Three low-voltage bushings pass through the steel cover of an oil-filled transformer. Under the cover, a porcelain ring is drawn up towards the steel by the bushing's stem. This part lies between the two, so that the porcelain never bears on bare steel.

- Cover: flat underside with a 90 mm hole.
- Porcelain ring: shoulder 130 mm across, flat out to 126 mm, and slightly uneven from firing. Its 85 mm spigot, whose diameter can stray 3% either way in firing, stands 5 mm above the shoulder and must still reach at least 1 mm into the hole.
- Load: lasting clamp pressure, plus a 1000 N pull on the terminal, 326 mm above the cover's underside.
- Surroundings: transformer oil at up to 100 °C. Another gasket, above the cover, keeps the oil in.
- Number: 600 a year.

The pad has to even out fired porcelain against steel and stay firm in hot oil. It doesn't have to seal, so I take pressboard rather than rubber, which would creep more under the lasting clamp load.

It is a plain flat ring, blanked on a steel-rule die. The outside matches the shoulder at 130 mm. The 88 mm bore slips over the 85 mm spigot, which centres it within 1.5 mm. A spigot fired 3% large measures 85 × 1.03 = 87.6 mm, and for that a closer bore of 86 mm would be 1.6 mm too small. At 88 mm the bore is still inside the cover's 90 mm hole, so no bearing face is lost. At 3 mm thick it leaves 5 − 3 = 2 mm of spigot in the cover's hole.

The terminal pull gives 1000 N × 0.326 m = 326 N m. On a bearing ring of 126 by 90 mm, with a section modulus of 145,000 mm³, that adds about 2.2 MPa at the edge, which pressboard bears easily.

CAD program (build123d, mm):

```python
"""Phase inner pad."""

from build123d import *

INNER_PAD_T = 3
SPIGOT_PLAY = 5
HOLE_D, INNER_D = 90, 130  # the cover's hole, and the porcelain ring's shoulder
outside = INNER_D
bore = HOLE_D - SPIGOT_PLAY + 3  # passes a spigot that is fired 3% large
height = INNER_PAD_T

with BuildPart() as piece:
    with BuildSketch():
        Circle(outside / 2)
        Circle(bore / 2, mode=Mode.SUBTRACT)
    extrude(amount=height)

result = piece.part
```
